The piston of a 20 mm air cylinder must not hit the front cover metal on metal. A soft ring that rides on the piston takes the last of the blow.

From the piston's front face:
- a neck 10.4 across and 1.5 long carries the ring; a 12 mm step beyond it holds it on;
- the cylinder bore round it is 20;
- the ring lands on a flat face that is open inside 13.9 and reaches almost to the bore.

It must take 0.2 J at each landing with 314 N of air thrust behind it. While it is seated, return air arrives through the central opening and must reach the whole piston face at once. Grease, dry air, -10 to 60 °C. It is fitted before the neck is closed off by the piston. 10,000 a year.

A flat ring with notches needs only a steel-rule die and polyurethane sheet of 1.5 mm, the length of the neck.

The blow wants area. At 19 across the ring nearly fills the bore, but keeps 0.5 a side to bulge into. Seated flat, it would seal the return air off from the outer part of the piston, and the cylinder would start weakly. Three notches, 1.5 wide, run from a radius of 6.5 out to the rim. They start inside the 13.9 opening, so air enters them even under load. What remains is 120 mm² of contact, and the steady thrust is 314 / 120 = 2.6 MPa.

The hole is 10.6, an easy fit on the neck and too small for the 12 mm step. At 95 Shore A I estimate 0.35 mm of squeeze for the full blow, 23% of the thickness. That is to be tested.

CAD program (build123d, mm):

```python
"""Front bumper."""

from build123d import *

BORE = 20
FRONT_BUMPER_D, FRONT_BUMPER_T = 19, 1.5  # lands with 120 mm2 on the front cover's flat face and gives 0.35
BOSS_NECK_D, NECK_PLAY = 10.4, 0.2  # holds the front bumper
NOTCHES, NOTCH_W, NOTCH_AT = 3, 1.5, 6.5  # let the air past the seated bumper to the whole piston

with BuildPart() as bumper:
    with BuildSketch():
        Circle(FRONT_BUMPER_D / 2)
        Circle((BOSS_NECK_D + NECK_PLAY) / 2, mode=Mode.SUBTRACT)
        with PolarLocations(NOTCH_AT + BORE / 4, NOTCHES, 180):
            SlotOverall(BORE / 2, NOTCH_W, mode=Mode.SUBTRACT)
    extrude(amount=FRONT_BUMPER_T)

result = bumper.part
```
